An upright pair of air thrusters hangs on the outside of a vehicle's frame, one blowing up and one down, and needs something to hold it there. From the lower of two M5 threads in the frame's flat outer face, x runs toward the thrusters and z up. The other thread is at (0, 70). The thrusters touch the bracket with flat faces that have M4 threads at x = 35 and 53, z = 3 and 125. Their nozzles start at z = −12 and 140, and no metal may stand beside the jets. The pair weighs about 1.3 kg, its axis 25 mm out from the bracket; landings reach 11 g, and each jet gives 12 N. The frame's face runs from x = −26 to 6 at most; from there on, behind the thrusters, the frame lies 10 mm deeper. One is needed a year.

Frame face and thruster faces are parallel, so a flat plate between them is enough. It covers x = −11 to 64 and z = −10 to 138, which makes 75 × 148 mm. That holds all six screws and stops 2 mm short of where each nozzle starts.

The load that counts is a landing: 1.3 kg at 11 g is about 140 N, acting 26.5 mm from the plate's middle. It twists the plate by 3.7 N m, and 3 × 3,700 / (137 × 3²) is 9 MPa beside the frame screws. The jets' 12 N hardly matter. I therefore take 3 mm 5052-H32 sheet and cut it by laser, with 4 mm corners. The screws go through plain 5.5 and 4.5 mm holes, so the pair can be bolted up on the bench first. The M4 screws go in from behind, and their 4 mm heads stand in the frame's 10 mm recess.

The model, in OpenSCAD:

```openscad
// Flat bracket. Carries the upright pair of thrusters.
//
// X runs outward from the vehicle's centreline and Z up from its soles. The brief's datum, the lower M5 thread, is at (684, -237, 394), and the brief's x runs toward -X.

$fn = 96;

CLEAR_M4 = 4.5;
CLEAR_M5 = 5.5;
SKIN_T = 0.5;
CORE_T = 15;
DECK_T = CORE_T + 2 * SKIN_T;
BELLY = 148;
FRAME_H = 530;
FLOOR = BELLY + DECK_T;
FRAME_Z = FLOOR + FRAME_H / 2;
FRAME_V = 237;
SIDE_U1 = 690;
RAIL_W = 12;
BRACKET_LUGS = [-35, 35];
ATTITUDE_INLET = 15;
ATTITUDE_MOUNT = 9;
PAIR_HALF = 76;
PAIR_Z = 458;
PAIR_C_U = 640;
BRACKET_T = 3;
BRACKET_END = 695;
BRACKET_HALF = 74;
BRACKET_TONGUE = 20;
BRACKET_R = 4;

function corners(x, y) = [[x, y], [-x, y], [-x, -y], [x, -y]];

BRACKET_BOLTS = [for (dz = BRACKET_LUGS) [SIDE_U1 - RAIL_W / 2, FRAME_Z + dz]];
PAIR_SCREWS = corners(ATTITUDE_MOUNT, PAIR_HALF - ATTITUDE_INLET);

start = PAIR_C_U - BRACKET_TONGUE;

module bracket_outline() {
    translate([start, PAIR_Z - BRACKET_HALF])
        offset(r = BRACKET_R) offset(delta = -BRACKET_R)
            square([BRACKET_END - start, 2 * BRACKET_HALF]);
}

module bracket_holes() {
    for (p = BRACKET_BOLTS)
        translate(p) circle(d = CLEAR_M5);
    for (p = PAIR_SCREWS)
        translate([PAIR_C_U, PAIR_Z] + p) circle(d = CLEAR_M4);
}

translate([0, -FRAME_V, 0])
    rotate([90, 0, 0])
        linear_extrude(height = BRACKET_T)
            difference() {
                bracket_outline();
                bracket_holes();
            }
```
